A rubber cord stores the effort of bending in each hip of a back-support exoskeleton, and this lever stretches it by turning 140 degrees about the hip axis; two per product make 1,000 a year. From that axis, with the cord's pin towards 270 degrees at a radius of 58 mm, it runs on a fixed sleeve of about 32 mm through an acetal bush of 34 mm outside diameter, and carries a steel clutch ring of 46 × 58 mm with M3 threads at 45, 135, 225 and 315 degrees and 3 mm dowel holes at 0 and 180, all at radius 26. The cord's fork is 8.4 mm wide inside, takes a 6 mm pin, and pulls with up to 630 N; peak torque is 24.5 N m, and a surrounding wall leaves a radius of 31.5 mm except where the arm swings. From 118 degrees of turn on, the cord, braided and 16 mm thick, winds onto the lever's rim. The ring lies on the outward face, which is the opposite face on the other side of the body.

Since left and right differ only in which face carries the ring, I make both faces alike: bores have lead-ins, and screw holes countersinks, on each side. One milled and anodised 7075-T6 part then serves both hips.

It is 8 mm thick, which leaves 0.4 mm in the cord's fork. The disc's radius of 30.5 keeps 1.1 mm of metal outside the countersinks and clears the wall by 1 mm. Square edges on the rim would chafe the cord's braid where it winds on under up to 630 N. They are therefore rounded to 0.5 mm on both faces, as are the arm's, which leaves 0.6 mm of metal outside the countersinks there. Two dowel holes locate the ring and take its torque, 24.5 / 0.052 = 470 N each; they are reamed together with the ring's.

The arm tapers towards the pin, as its bending moment does. At peak torque the pin feels 24.5 / 0.058 = 422 N across the arm. Where the arm leaves the disc, 27.5 mm away and about 16 mm wide, that makes 34 MPa. The eye has a radius of 6.5 mm round the 6 mm pin, which bears on it with 630 / (6 × 8) = 13 MPa. Corners of 3.2 mm radius join arm and disc.

CAD program (CadQuery, mm):

```python
"""Spring lever. Alike on both faces: the right one is the left one turned over."""

import math
import cadquery as cq

PRESS = 0.02
LEAD_IN, CLEARANCE = 0.3, {3: 3.4, 4: 4.5, 5: 5.5}  # chamfer of the seats; holes for screws, to ISO 273
MID = -24  # middle plane of lever and cord
RING_SCREW_R = 26
RING_SCREWS = (45, 135, 225, 315)
RING_DOWELS = (0, 180)
LEVER_T = 8
LEVER_R = 30.5
LEVER_L = 58
LEVER_TIP = 6.5
LEVER_NECK = 3.2  # radius between ring and arm
LEVER_EDGE = 0.5  # radius of the outer edges, which spares the cord's braid
LEVER_BORE = 34
PIN_D = 6


def polar(r, angle):
    return r * math.cos(math.radians(angle)), r * math.sin(math.radians(angle))


def turned(profile):
    """A solid of revolution about z through (radius, z)."""
    return cq.Workplane("XZ").polyline(profile).close().revolve(360, (0, 0, 0), (0, 1, 0))


def sunk_head(m):
    return 2.24 * m + 0.1


def sunk(m, z0, z1, at=(0, 0)):
    """Clearance hole for an ISO 10642 screw whose head lies flush at z0."""
    head, hole = sunk_head(m) / 2, CLEARANCE[m] / 2
    profile = [(0, z0), (head, z0), (hole, z0 + math.copysign(head - hole, z1 - z0)), (hole, z1), (0, z1)]
    return turned(profile).translate((*at, 0))


def seat(d, z0, z1, at=(0, 0)):
    """A bore with a lead-in at z0."""
    profile = [(0, z0), (d / 2 + LEAD_IN, z0), (d / 2, z0 + math.copysign(LEAD_IN, z1 - z0)), (d / 2, z1), (0, z1)]
    return turned(profile).translate((*at, 0))


LEVER_Z = (MID - LEVER_T / 2, MID + LEVER_T / 2)
SLOPE = 3
TIP_X, TIP_Y = polar(LEVER_TIP, -SLOPE)  # the flanks slope by 3 degrees, and touch the eye's circle here, so that the rounded edge runs on smoothly

# The neck's arc touches both the ring and the flank
NECK_ANGLE = -SLOPE - math.degrees(
    math.acos((LEVER_TIP + LEVER_NECK + LEVER_L * math.sin(math.radians(SLOPE))) / (LEVER_R + LEVER_NECK))
)
NECK_X, NECK_Y = polar(LEVER_R + LEVER_NECK, NECK_ANGLE)
OUT_X, OUT_Y = polar(LEVER_NECK, -SLOPE)
FLANK_X, FLANK_Y = NECK_X - OUT_X, NECK_Y - OUT_Y
RING_X, RING_Y = polar(LEVER_R, NECK_ANGLE)

lever = (
    cq.Workplane("XY", origin=(0, 0, LEVER_Z[0]))
    .moveTo(-TIP_X, TIP_Y - LEVER_L)
    .threePointArc((0, -LEVER_L - LEVER_TIP), (TIP_X, TIP_Y - LEVER_L))
    .lineTo(FLANK_X, FLANK_Y)
    .tangentArcPoint((RING_X, RING_Y), relative=False)
    .threePointArc((0, LEVER_R), (-RING_X, RING_Y))
    .tangentArcPoint((-FLANK_X, FLANK_Y), relative=False)
    .close()
    .extrude(LEVER_T)
    .faces("|Z")
    .edges()
    .fillet(LEVER_EDGE)  # the outline on both faces
)

for face in LEVER_Z:
    lever = lever.cut(seat(LEVER_BORE, face, MID)).cut(seat(PIN_D - PRESS, face, MID, (0, -LEVER_L)))
    for a in RING_SCREWS:
        lever = lever.cut(sunk(3, face, MID, polar(RING_SCREW_R, a)))

dowels = (
    cq.Workplane("XY", origin=(0, 0, LEVER_Z[0]))
    .pushPoints([polar(RING_SCREW_R, a) for a in RING_DOWELS])
    .circle((3 - PRESS) / 2)
    .extrude(LEVER_T)
)

result = lever.cut(dowels)
```
